- Connects one solid copper wire, 0.51 mm bare and 0.9 to 1.05 mm insulated, to a circuit board without stripping it.
- Heights are in mm from the seat in the plastic block that takes the push; up is positive.
- The wire lies across the blade and is pushed up with about 35 N until its centre is at -4.1. The pushing cap's plate comes up to -6.5.
- Walls 1.0 apart hold the wire on both sides of the blade.
- Above the seat the block is 1.2 thick, and the part must stay fixed in it.
- The board lies from 3.8 to 4.6, with a plated slot 2.0 x 1.0; soldered on top. The solder must not carry the push.
- Neighbours stand every 3 along the blade's width, alternately 2.1 to the side.
- 1.5 A, joint tight for the life of the building.
- Eight in each socket, 8,000,000 a year.

A joint that must stay tight for decades needs a spring that keeps pressing: phosphor bronze strip, 0.45 thick, tinned. A progressive die cuts it, and the sheared slot edges cut the insulation.

The slot is 0.36, 70 % of the copper's diameter. A mouth 1.8 wide centres the wire. The tip is at -6.2, so the wire ends 2.1 past it, well inside the parallel slot, and the tip clears the cap's plate by 0.3. The two tines are 1.92 wide each, and a 1.0 eye eases the stress at their root.

That makes the blade 4.2 wide, more than the 3 mm pitch; the sideways stagger keeps neighbours apart.

Shoulders at the seat take the push at about 43 MPa, below the 60 or so at which the block's polycarbonate yields, so the solder is spared. The 1.9 shank presses into the block, and a pointed 1.6 tail finds the board's slot.

The model, in OpenSCAD:

```openscad
// IDC blade.

$fn = 96;

BOARD_Z = 14.2;
BOARD_T = 0.8;
TAIL_OUT = 0.8;
IDC_T = 0.45;
IDC_W = 4.2;
IDC_TIP_Z = 4.2;
IDC_SEAT_Z = 10.4;
IDC_R = 0.25;
IDC_SLOT = 0.36;
IDC_EYE_D = 1;
IDC_EYE_L = 3.4;
IDC_MOUTH_W = 1.8;
IDC_MOUTH_L = 0.7;
IDC_SHANK_W = 1.9;
IDC_SHANK_L = 1.4;
IDC_TAIL_W = 1.6;
IDC_TAPER = 0.5;
BOARD_TOP = BOARD_Z + BOARD_T;

tip = IDC_TIP_Z - IDC_SEAT_Z;
end = BOARD_TOP + TAIL_OUT - IDC_SEAT_Z;
eps = 0.01;

// The blade's head, from its tip to the shoulder (y = 0).
module head() {
    offset(r = IDC_R)
        offset(delta = -IDC_R)
            translate([-IDC_W / 2, tip])
                square([IDC_W, -tip]);
}

// The shank and its pointed tail.
module shank() {
    right = [
        [IDC_SHANK_W / 2, -eps],
        [IDC_SHANK_W / 2, IDC_SHANK_L],
        [IDC_TAIL_W / 2, IDC_SHANK_L + IDC_TAPER],
        [IDC_TAIL_W / 2, end - IDC_TAPER],
        [IDC_TAIL_W / 4, end]
    ];
    left = [for (i = [len(right) - 1 : -1 : 0]) [-right[i][0], right[i][1]]];
    polygon(concat(right, left));
}

module slot() {
    translate([-IDC_SLOT / 2, tip])
        square([IDC_SLOT, IDC_EYE_L]);
}

// the eye eases the stress at the root of the tines
module eye() {
    translate([0, tip + IDC_EYE_L])
        circle(d = IDC_EYE_D);
}

module mouth() {
    polygon([
        [-IDC_MOUTH_W / 2, tip - eps],
        [IDC_MOUTH_W / 2, tip - eps],
        [IDC_MOUTH_W / 2, tip],
        [IDC_SLOT / 2, tip + IDC_MOUTH_L],
        [-IDC_SLOT / 2, tip + IDC_MOUTH_L],
        [-IDC_MOUTH_W / 2, tip]
    ]);
}

module blade() {
    linear_extrude(IDC_T)
        difference() {
            union() {
                head();
                shank();
            }
            slot();
            eye();
            mouth();
        }
}

blade();
```
